Three plain wheels carry a pool vacuum's floor head over tile and vinyl liner, which makes 90,000 a year. Each turns on a 3 mm stainless pin held 14 mm above the floor, in a pocket 14 mm wide and 31 mm long; it runs wet and sandy, without grease, and one wheel alone may have to carry 100 N when the user leans on the pole.

The pin's height fixes the diameter at 28 mm. PP runs on wet stainless steel without grease and has no hard edge for a liner.

The hub is 13.4 mm long in the 14 mm pocket, so it guides the wheel with 0.3 mm a side and keeps the 10 mm wide tread off the walls. The tread is crowned by 2 mm, so it turns on the spot with less scrubbing.

A solid wheel would sink and cool slowly. A 1.5 mm web with four thin spokes on each face joins hub and rim instead. The mould has two like halves that part on the crown. Their pins meet in the middle of the bore, which is 3.2 mm there and widens slightly toward both ends.

CAD program (build123d, mm):

```python
"""Wheel, drawn lying flat: the pin runs along z, and the origin is the middle of the bore, 14 mm above the floor in use."""

import math
from build123d import *

THIN_WALL = 1.5  # the web
RIB = 1.0  # at the tip
FINE_DRAFT = 0.6  # ribs, long cores and faces that fit
LEAD_IN = 0.4
WHEEL_D, WHEEL_W, CROWN = 28.0, 10.0, 2.0
TYRE_BORE, SPOKES = 22.5, 4
HUB_D, HUB_L = 6.4, 13.4
AXLE_D = 3.0
AXLE_PLAY = 0.2


def slope(degrees):
    return math.tan(math.radians(degrees))


def pad(sketch, z0, z1, draft=FINE_DRAFT):
    """A sketch that stands at z0 and narrows toward z1, or widens if the draft is negative."""
    return extrude(sketch.moved(Location((0, 0, z0))), amount=z1 - z0, taper=draft, mode=Mode.PRIVATE)


def block(x0, x1, y0, y1, z0, z1, draft=FINE_DRAFT, corner=0.0):
    with BuildSketch() as plan:
        with Locations(((x0 + x1) / 2, (y0 + y1) / 2)):
            Rectangle(abs(x1 - x0), abs(y1 - y0))
        if corner:
            fillet(plan.vertices(), corner)
    return pad(plan.sketch, z0, z1, draft)


bore, hub, side, web = AXLE_D / 2 + AXLE_PLAY / 2, HUB_D / 2, WHEEL_W / 2, THIN_WALL / 2
mouth = bore + HUB_L / 2 * slope(FINE_DRAFT)
with BuildPart() as wheel:
    with BuildSketch(Plane.XZ):
        with BuildLine():
            half = [(mouth, HUB_L / 2 - LEAD_IN), (mouth + LEAD_IN, HUB_L / 2), (hub - 0.1, HUB_L / 2), (hub, web), (TYRE_BORE / 2 - 0.2, web), (TYRE_BORE / 2, side), (WHEEL_D / 2 - CROWN, side)]
            Polyline(*((r, -z) for r, z in half[::-1]), (bore, 0), *half)
            ThreePointArc(half[-1], (WHEEL_D / 2, 0), (WHEEL_D / 2 - CROWN, -side))
        make_face()
    revolve(axis=Axis.Z)
    spoke = block(hub - 0.6, TYRE_BORE / 2 + 0.3, -RIB / 2 - 0.05, RIB / 2 + 0.05, 0, side - 0.5)
    with PolarLocations(0, SPOKES):
        add([spoke, spoke.mirror(Plane.XY)])

result = wheel.part
```
